This is the visible middle section of a small servo's case. It joins two covers and cools the motor. Datum: centre of the outline, Z = 0 at the lower cover's rim; sizes in mm.

- Outline 40 x 20, to pass a 40.5 x 20.5 opening. The upper cover's rim is at Z = 19.3.
- Motor: 17 across, axis at X = 9.25, from Z = -4.2 to 15.8. It gives off 3.7 W.
- A gear deck, 37.5 x 17.5 in plan, enters from above and rests at Z = 15.8. The upper cover must clamp the deck, not this part.
- The lower cover's lip, of the same plan, enters 3.2. Above it a board, 18.7 x 17.4, centred at X = -9.35, has its upper face held at Z = 3.45.
- A potentiometer housing, 15.1 across at X = -10 with a tab out to X = -18, hangs down to Z = 9.6. A 5 mm screw head is at X = -3.6, Y = 5.3.
- Four 2 mm screws pass at X = ±17.6, Y = ±7.6. The corners of the deck, the lip and the board are notched round them.
- Both joints need a dust seal, 0.55 wide and 1 high, squeezed by a fifth to a quarter.
- Red; 50,000 a year.

Heat settles the material: the motor's 3.7 W has to reach the outside air, so this is 6063-T6 aluminium, which also extrudes well and anodises red. But a sleeve of this size can't shed 3.7 W steadily: at 15 W/m²K in still air, its 2,270 mm² outside would have to be about 110 K warmer than the air, and at 45 K it sheds only 1.5 W. Fins can't make up the other 2.2 W: the outline is fixed, and only 0.45 of wall is left outside the seals. The controller's designer is therefore asked to cut the motor's current to 0.64 of its value at 3.7 W as the can passes 70 °C, and further if the can still warms. Heat goes with the square of the current, so 0.64 leaves 1.5 W, which the case sheds in air at 25 °C; the servo's steady torque falls to about 0.64 as well. The controller's program isn't written yet, and until it has this limit the motor can't be left working at 3.7 W.

The section is constant, with a board chamber and a round motor seat. Each 2.3 mm screw channel opens into one of these, so the die needs no thin core for it. The seat is extruded at 16.7 and bored to 17.2, leaving 0.1 round the can for a heat-conducting adhesive. The wall between seat and board chamber is 1.1.

The piece is 19.25 long, 0.05 less than the space between the covers, so the upper cover bears on the deck first. Each end has a rebate of 37.6 x 17.6, 3.45 deep. At the top it seats the deck, and at the bottom it stops the board. A recess 0.75 wide and 0.75 deep round each rebate squeezes the seal to 0.8 or 0.75. Both ends are alike, so it can't be fitted upside down.

The part in build123d (millimetres):

```python
"""Middle case. Both ends are alike, so it fits either way up. Z = 0 is at mid-length, 9.625 above the lower cover's rim."""

import math
from build123d import *

CASE_L, CASE_W = 40, 20
MIDDLE_H = 19.3
MIDDLE_CORNER = 1.2
SCREW_X, SCREW_Y = 17.6, 7.6
SCREW_HOLE = 2.3
FIRST_CENTRES = 8.25
LAST_CENTRES = 11
OUTPUT_X = -10
CENTRE_X = OUTPUT_X + LAST_CENTRES
MOTOR_X = CENTRE_X + FIRST_CENTRES
SLEEVE_WALL, CHANNEL_R, CHANNEL_MOUTH = 1.5, 2.2, 1.6
MOTOR_SEAT, MOTOR_SEAT_RAW, SEAT_WALL, SEAT_END_X, SEAT_MOUTH = 17.2, 16.7, 1.1, 15, 11
PROFILE_R = 0.4
DECK_H, RIM_GAP = 3.5, 0.05  # the deck's corners stand proud of the rim, so that the cover always clamps them
SLEEVE_L = MIDDLE_H - RIM_GAP
REBATE_L, REBATE_W, REBATE_R, REBATE_DEPTH = 37.6, 17.6, 1.6, DECK_H - RIM_GAP
SEAL_RECESS_W = 0.75
SEAL_RECESS_DEPTH = 0.75
SEAL_RECESS_R = REBATE_W / 2 + SEAL_RECESS_W - SCREW_Y
SCREWS = [(sx * SCREW_X, sy * SCREW_Y) for sx in (-1, 1) for sy in (-1, 1)]


def corners(radius, reach=4):
    """The four corners of the case, each out from a round of this radius about its screw."""
    with BuildSketch() as plan:
        with GridLocations(2 * SCREW_X + reach, 2 * SCREW_Y + reach, 2, 2):
            RectangleRounded(reach + 2 * radius, reach + 2 * radius, radius)
    return plan.sketch


def is_corner(edges, vertex):
    """Whether the outline turns sharply at this vertex."""
    ways = [edge % end for edge in edges for end in (0, 1) if (edge @ end - Vector(vertex)).length < 0.001]
    return abs(ways[0].dot(ways[1])) < 0.99


def middle_profile():
    """The extruded section: a board chamber, a round motor seat that opens into an end chamber, four screw channels."""
    with BuildSketch() as rooms:
        Rectangle(CASE_L - 2 * SLEEVE_WALL, CASE_W - 2 * SLEEVE_WALL)
        with Locations((MOTOR_X, 0)):
            Circle(MOTOR_SEAT / 2 + SEAT_WALL, mode=Mode.SUBTRACT)
        with Locations(((MOTOR_X + CASE_L / 2) / 2, 0)):
            Rectangle(CASE_L / 2 - MOTOR_X, CASE_W, mode=Mode.SUBTRACT)
        add(corners(CHANNEL_R), mode=Mode.SUBTRACT)
        with Locations(((SEAT_END_X + CASE_L / 2 - SLEEVE_WALL) / 2, 0)):
            Rectangle(CASE_L / 2 - SLEEVE_WALL - SEAT_END_X, SEAT_MOUTH)
        with Locations((MOTOR_X, 0)):
            Circle(MOTOR_SEAT_RAW / 2)
        for x, y in SCREWS:
            with Locations((x, y)):
                Circle(SCREW_HOLE / 2)
            with Locations(Location((x, y), math.degrees(math.atan2(-y / SCREW_Y, -x / SCREW_X)))):
                Rectangle(2 * CHANNEL_R, CHANNEL_MOUTH, align=(Align.MIN, Align.CENTER))
        fillet([vertex for vertex in rooms.vertices() if is_corner(rooms.edges(), vertex)], PROFILE_R)
    with BuildSketch() as section:
        RectangleRounded(CASE_L, CASE_W, MIDDLE_CORNER)
        add(rooms.sketch, mode=Mode.SUBTRACT)
    return section.sketch


with BuildPart() as part:
    extrude(middle_profile(), amount=SLEEVE_L / 2, both=True)
    with Locations((MOTOR_X, 0)):
        Cylinder(MOTOR_SEAT / 2, SLEEVE_L, mode=Mode.SUBTRACT)
    for end in (Plane.XY.offset(SLEEVE_L / 2), (-Plane.XY).offset(SLEEVE_L / 2)):
        with BuildSketch(end):
            RectangleRounded(REBATE_L, REBATE_W, REBATE_R)
        extrude(amount=-REBATE_DEPTH, mode=Mode.SUBTRACT)
        with BuildSketch(end):
            RectangleRounded(REBATE_L + 2 * SEAL_RECESS_W, REBATE_W + 2 * SEAL_RECESS_W, SEAL_RECESS_R)
        extrude(amount=-SEAL_RECESS_DEPTH, mode=Mode.SUBTRACT)

result = part.part
```
